A double-acting hydraulic cylinder has a 35 mm rod through both ends, made in two lengths that clamp the piston between them; design the upper length. The piston is 32 mm thick with a 22 mm bore and an O-ring inside it, and the lower rod's end is bored 22 mm to 21 mm deep, then M20 to a total of 66 mm. The upper gland seals on the rod, and with the piston at its lower stop the gland's outer face is 479 mm above the piston's top. The joint carries up to 14 kN at 140 bar, it must be possible to tighten it with a spanner, and concrete dust settles on the exposed end; 80 are needed a year.

Seals run on this piece, so it starts as ground 35 mm shaft steel, is turned at one end, and is hard-chromed against grit and rust.

The shoulder presses on the piston. Below it a 22 mm pilot runs 52 mm: 32 mm through the piston, where the O-ring seals on it, and 20 mm into the lower rod. The pilot keeps the two rods in line, which a thread alone would not do. Then come a 16.4 mm relief and 30 mm of M20. The relief lets the thread run out, so the shoulder closes fully. It is the thinnest section, and 14 kN over 211 mm² is 66 MPa before tightening.

Above the shoulder the rod is 494 mm long. At the lower stop 15 mm still stands out of the gland. The two spanner flats, 30 mm across, take up 12 mm of that, so they never enter the seals.

The model, in OpenSCAD:

```openscad
// Upper rod.
// About its shoulder, which clamps the piston.

$fn = 96;
eps = 0.01;

SIDES = [-1, 1];  // left, right
BEAM_TOP = 740;
SEAT_T = 5;
ROD_D = 35;
LIFT_DOWN = 160;
CYLINDER_Z = BEAM_TOP + SEAT_T;
COLLAR_L = 55;
SPIGOT_L = 24;
PISTON_L = 32;
// for a spanner
FLATS_AF = 30;
FLATS_L = 14;
FLATS_R = 8;
BARREL_Z = CYLINDER_Z + COLLAR_L;
PISTON_Z = BARREL_Z + SPIGOT_L + LIFT_DOWN;
ROD_TIP = 1510;
STUD_D = 20;
UPPER_ROD_L = ROD_TIP - PISTON_Z - PISTON_L;
PISTON_STUD_L = 88;
PISTON_THREAD_L = 30;
STUD_RELIEF_D = 16.4;
// H7/g6: it centres the piston, and reaches so far into the lower rod
ROD_PILOT_D = 22;
ROD_PILOT_L = 20;


// The half section of a turned piece, from [diameter, z] points.
module half_section(points) {
    polygon([for (p = points) [p[0] / 2, p[1]]]);
}


// Two flats at a rod's end, as the side of an end mill leaves them.
module spanner_flats(z) {
    for (s = SIDES)
        translate([s * (FLATS_AF / 2 + FLATS_R), z])
            hull()
                for (e = SIDES)
                    translate([0, e * (FLATS_L - FLATS_R)])
                        circle(r = FLATS_R);
}


module upper_rod() {
    end = -PISTON_STUD_L;
    relief = PISTON_THREAD_L - PISTON_STUD_L;
    pilot = ROD_PILOT_D - 0.03;
    pilot_end = -PISTON_L - ROD_PILOT_L;

    difference() {
        rotate_extrude()
            half_section([
                [0, end], [STUD_D - 3, end], [STUD_D, end + 1.5], [STUD_D, relief],
                [STUD_RELIEF_D, relief], [STUD_RELIEF_D, pilot_end],
                [STUD_D, pilot_end], [pilot, pilot_end + 2], [pilot, 0],
                [ROD_D - 1, 0], [ROD_D, 0.5], [ROD_D, UPPER_ROD_L - 3],
                [ROD_D - 2, UPPER_ROD_L], [0, UPPER_ROD_L]
            ]);
        rotate([90, 0, 0])
            linear_extrude(2 * ROD_D, center = true)
                spanner_flats(UPPER_ROD_L);
    }
}


upper_rod();
```
